- Holds a plastic wear pad in place, just inside the mouth of a square boom tube, while another tube slides over the pad.
- Datum: the tube's mouth edge and the middle of the wall.
- The pad's body is 40 mm long, 50 wide and 2 mm deep, centred 38 mm inside. On its sliding side it has a rim 3 mm wider all round and 1.2 mm thick.
- Shims of 0 to 3 mm lie between this piece and the wall.
- Two set screws come through the wall 11 mm inside the mouth, with 5.5 mm dogs. They stand 10 mm either side of the middle on top walls, 22 mm on the others; one piece must suit both.
- The narrowest wall is flat over 60 mm.
- Take 300 N of drag along the tube, both ways.
- On one top wall this piece is also the end stop of a powered tube: 3 mm past full stroke a steel block 30 mm wide, on the sliding tube, meets its rear edge and pushes it toward the mouth. The actuator behind it gives 12 kN, and 14.4 kN at its peak.
- Wet and gritty. 420 a year.

A thin frame round the pad is enough for the drag, since the pad is pressed against its shims and only the remaining drag has to be caught. I cut it from 2 mm stainless, as deep as the pad's body. The pad's rim then lies over it and holds it down, and the sliding tube stays 1.2 mm clear whatever the shims.

The window is 0.2 mm larger than the pad each way. The front strip has four 5.6 mm holes, two for each screw pattern, so all seven places take the same piece. The dogs pass right through, and a thicker shim does not weaken their hold.

Drag toward the tail bends the rear strip, which is 4.9 mm wide over a span of 50. With 300 N spread along it, it sees about 157 MPa, below the 210 at which 304 yields. The outside is 63 x 58 mm, inside the 60 mm flat.

As an end stop the piece is too weak. Of the 14.4 kN its two side strips, each 3.9 x 2 mm, carry 3.3 kN before they yield; the other 11.1 kN puts 111 MPa on the pad's 50 x 2 mm edge, and acetal yields at about 65. Wider strips would not fit the narrowest wall, which takes the same piece, so I ask the designer of the boom tubes for a separate stop: an M16 set screw with a 12 mm dog, in a boss 25 mm across and 8 high, on the top wall 80 mm inside the mouth. At 14.4 kN its hardened dog sees 127 MPa of shear.

The dog ends 0.6 mm above the sliding tube, so it catches 2.4 mm of the block, which is 3 mm high. On those 12 x 2.4 mm the peak makes 500 MPa, too much for S355. I therefore ask for a block of S700MC, with a round notch for the dog in its front, 13 mm wide and 6 deep. Set 17 mm further back, the block meets the dog 3 mm past full stroke and stops 17 mm short of the cage, which is left with the pad's drag alone. The tubes still lack both the stop and the new block, and that tube must not be made without them.

The model, in FreeCAD:

```python
"""Pad cage. The dogs of two set screws pass right through it; with a thicker shim they are screwed in so much further."""

import FreeCAD as App
import Part
from FreeCAD import Vector

RUN = 0.1
END_PLAY = 0.2
PAD = 50
PAD_R = 4
CAGE = (63, 58)
CAGE_THICK = 2
MOUTH_PAD = 40
MOUTH_PAD_X = -38
PAD_SCREW, PAD_SCREW_X, PAD_SCREW_Y = (8, 12, 5.5, 4), -11, (10, 22)  # ISO 4028: thread, length, dog's size and length. On top walls they stand 10 from the middle, on the others 22
SIDES = (-1, 1)  # right, left
CAGE_HOLES = [(PAD_SCREW_X, side * y) for y in PAD_SCREW_Y for side in SIDES]


def make_rounded_plate(length, width, thick, x):
    """Centred on (x, 0), its top at z = 0."""
    box = Part.makeBox(length, width, thick, Vector(x - length / 2, -width / 2, -thick))
    corners = [e for e in box.Edges if e.BoundBox.ZLength > thick / 2]
    return box.makeFillet(PAD_R, corners)


def make_mouth_plate(thick, hole):
    """Reaches into a tube from its mouth, x = 0."""
    plate = make_rounded_plate(*CAGE, thick, -CAGE[0] / 2)
    holes = [Part.makeCylinder(hole / 2, thick + 2, Vector(x, y, -thick - 1)) for x, y in CAGE_HOLES]
    return plate.cut(holes)


cage = make_mouth_plate(CAGE_THICK, PAD_SCREW[2] + RUN)
window = make_rounded_plate(MOUTH_PAD + END_PLAY, PAD + END_PLAY, CAGE_THICK, MOUTH_PAD_X)

result = cage.cut(window)
Part.show(result)
```
